We need the bottom of the battery tunnel in a floor robot, 1,200 a year. A 12 kg pack, 75 mm wide, slides in over it from the rear, often pushed in blind.

Measure lengths from the tunnel's front end; the rear end is at 669. Two upright 4 mm walls stand on the part, their inner faces 79 apart. Each has downward tenons 16 long, centred at 65, 225, 405 and 625. An upright plate closes the front and has a slot for a tenon 16 wide. A camera bracket takes M4 screws at 45, 22 to each side of the middle. Under the part, an insulator takes M4 screws on the centreline at 135 and 173.

The part's underside is 34 above the ground, and nothing may hang lower than 25. Indoor use, with some damp.

The pack needs a flat track and a mouth that finds it. I cut the part from 4 mm S235 and bend it once, then paint it with the welded chassis.

It is 90 wide. The walls measure 87 over their outer faces, so 1.5 mm shows on each side. The slots for the wall tenons run out through the edges as open notches, 16.25 long for tenons of 16. A tenon at the front end enters the closing plate.

At the rear a 20 mm lip bends down by 20 degrees. Its end drops 20 x sin 20° = 7 mm, which guides a pack that arrives low and still leaves about 27 mm to the ground.

The four M4 holes are tapped straight into the sheet. At 4 mm it gives one diameter of thread, enough for these light brackets, and no nuts stand in the pack's way.

CAD program (build123d, mm):

```python
"""Tunnel floor. Its underside is drawn uppermost, and y = 0 lies 335 behind the tunnel's front end."""

import math
from build123d import *

SHEET = 4
BEND_R = 4
TENON = 16
TENON_PLAY = 0.25
KEEL_TENONS = (-270, -110, 70, 290)
FLARE_L = 20
FLARE_ANGLE = 20
KEEL_X = 39.5
KEEL_FRONT = -335
KEEL_REAR = 334
KEEL_OUT = KEEL_X + SHEET
TUNNEL_HALF = 45
CHARGE_Y = -181
INSULATOR_SCREWS = [(0, -19), (0, 19)]
CARRIER_SCREWS = [(-22, -290), (22, -290)]
SIDES = (1, -1)
CUT = Mode.SUBTRACT
Z = Vector(0, 0, 1)


def sin(degrees):
    return math.sin(math.radians(degrees))


def cos(degrees):
    return math.cos(math.radians(degrees))


def span(size, middle=0):
    return middle - size / 2, middle + size / 2


def outline(corners, plane=Plane.XY):
    """A sketch through corners (u, v), or (u, v, radius) where they are rounded."""
    with BuildSketch(plane) as sketch:
        twice_area = sum(a[0] * b[1] - a[1] * b[0] for a, b in zip(corners, corners[1:] + corners[:1]))
        Polygon(*[c[:2] for c in (corners if twice_area > 0 else corners[::-1])], align=None)
        for u, v, radius in (c for c in corners if len(c) > 2 and c[2]):
            fillet(sketch.vertices().sort_by_distance((u, v, 0))[0], radius)
    return sketch.sketch


def slab(corners, levels, plane=Plane.XY, mode=Mode.ADD):
    """An outline extruded between two levels over its plane."""
    extrude(outline(corners, plane.offset(min(levels))), max(levels) - min(levels), dir=plane.z_dir, mode=mode)


def blocks(points, size, levels, radius=0, plane=Plane.XY, mode=Mode.ADD):
    with BuildSketch(plane.offset(min(levels))) as sketch:
        with Locations(*points):
            RectangleRounded(*size, radius) if radius else Rectangle(*size)
    extrude(sketch.sketch, max(levels) - min(levels), dir=plane.z_dir, mode=mode)


def block(us, vs, levels, radius=0, plane=Plane.XY, mode=Mode.ADD):
    blocks([(sum(us) / 2, sum(vs) / 2)], (abs(us[1] - us[0]), abs(vs[1] - vs[0])), levels, radius, plane, mode)


def pins(points, d, levels, plane=Plane.XY, mode=Mode.ADD):
    with Locations(*[plane.location * Pos(u, v, sum(levels) / 2) for u, v in points]):
        Cylinder(d / 2, abs(levels[1] - levels[0]), mode=mode)


def holes(points, d, levels, plane=Plane.XY):
    pins(points, d, levels, plane, CUT)


def inset(path, by):
    """An open path of corners, moved to its left."""
    lefts = [Z.cross(Vector(b[:2]) - Vector(a[:2])).normalized() for a, b in zip(path, path[1:])]
    moves = [(a + b) * (by / (1 + a.dot(b))) for a, b in zip(lefts[:1] + lefts, lefts + lefts[-1:])]
    return [(c[0] + m.X, c[1] + m.Y) for c, m in zip(path, moves)]


THROUGH = (0, SHEET)


def spread(places, points):
    """Points of a repeated piece, seen from above."""
    return [tuple((place * Pos(*point)).position)[:2] for place in places for point in points]


ALONG_U = (TENON, SHEET)


def slots(points, size):
    """Slots for tenons of this size."""
    blocks(points, [side + TENON_PLAY for side in size], THROUGH, mode=CUT)


def flare(edge, levels, plane):
    """A lip bent up from a plate's edge."""
    knee = edge + 2
    under = [(edge, 0), (knee, 0, BEND_R + SHEET), (knee + FLARE_L * cos(FLARE_ANGLE), FLARE_L * sin(FLARE_ANGLE))]
    root, bend, tip = inset(under, SHEET)
    slab(under + [tip, (*bend, BEND_R), root], levels, plane)


with BuildPart() as floor:
    block(span(2 * TUNNEL_HALF), (KEEL_FRONT, KEEL_REAR), THROUGH)
    flare(KEEL_REAR, span(2 * TUNNEL_HALF), Plane.YZ)
    blocks([(0, KEEL_FRONT - SHEET / 2)], ALONG_U, THROUGH)
    slots([(s * KEEL_OUT, y) for s in SIDES for y in KEEL_TENONS], (2 * SHEET, TENON))
    holes(CARRIER_SCREWS + spread([Pos(0, CHARGE_Y)], INSULATOR_SCREWS), 4, THROUGH)

result = floor.part
```
